Needed: 600 a year, three for each robot arm. The pin is the last mechanical stop of the waist and shoulder joints if the control fails. Datum: the face of the iron housing at the mouth of the pin's hole.

- Hole: 24 H7, at least 36 mm deep, blind in some places. One pin hangs downward.
- A bought polyurethane sleeve cushions the blow. It is 40 mm across and 40 mm long, with a 23.5 mm bore, and must stand about 2 mm clear of the housing.
- At the drive's peak torque the moving link presses on the sleeve with up to 31 kN, centred 28 mm from the face. The pin must not stay bent.
- In a full-speed crash, with about 650 J, it may bend but must not snap.
- A damaged pin is replaced on site, from the sleeve's side.

The pin needs strength for the normal blow and toughness for the crash. I turn it from toughened 42CrMo4 bar and leave it unhardened, so it bends before it breaks.

At 24 mm across, 31 kN at 28 mm gives 868 N m. The section modulus is π × 24³ / 32 = 1,357 mm³, so the stress is 640 MPa, under the bar's yield of about 750 MPa.

The shank is 35 mm long and ground about 0.04 mm over size. This press fit alone holds the pin, also where it hangs downward. A 32 mm collar, 2 mm thick, stops it at the face and keeps the sleeve off the housing. Above the collar the 24 mm pin runs the sleeve's full 40 mm and grips its slightly smaller bore.

Since some holes are blind, a pin can't be driven out from behind. An M8 thread in its tip takes a puller. It ends well above the root, where the bending is greatest.

CAD program (CadQuery, mm):

```python
"""Main stop pin."""

import cadquery as cq

PITCH = {8: 1.25}
EDGE = 0.5


class StopPin:
    """A hard stop: its shank is pressed into a socket below z = 0, and above a collar it wears a polyurethane buffer."""
    d = 24
    shank = 24
    socket = 36
    collar = 32
    buffer_l = 40


STOP_COLLAR_H = 2
STOP_FIT = 0.04


def stop_pin(pin):
    """Profile and puller thread."""
    tip = STOP_COLLAR_H + pin.buffer_l
    thread_d, thread_depth = 8, 10

    shank = (
        cq.Workplane("XY")
        .circle((pin.shank + STOP_FIT) / 2)
        .extrude(1 - pin.socket)
        .faces("<Z").edges().chamfer(EDGE)
    )
    collar = (
        cq.Workplane("XY")
        .circle(pin.collar / 2)
        .extrude(STOP_COLLAR_H)
        .edges("%CIRCLE").chamfer(EDGE)
    )
    post = (
        cq.Workplane("XY", origin=(0, 0, STOP_COLLAR_H))
        .circle(pin.d / 2)
        .extrude(pin.buffer_l)
        .faces(">Z").edges().chamfer(EDGE)
    )

    return (
        collar.union(shank).union(post)
        .copyWorkplane(cq.Workplane("XY", origin=(0, 0, tip)))
        .hole(thread_d, thread_depth)
        .copyWorkplane(cq.Workplane("XY", origin=(0, 0, tip)))
        .hole(thread_d - PITCH[thread_d], thread_depth + 3 * PITCH[thread_d])
    )


result = stop_pin(StopPin)
```
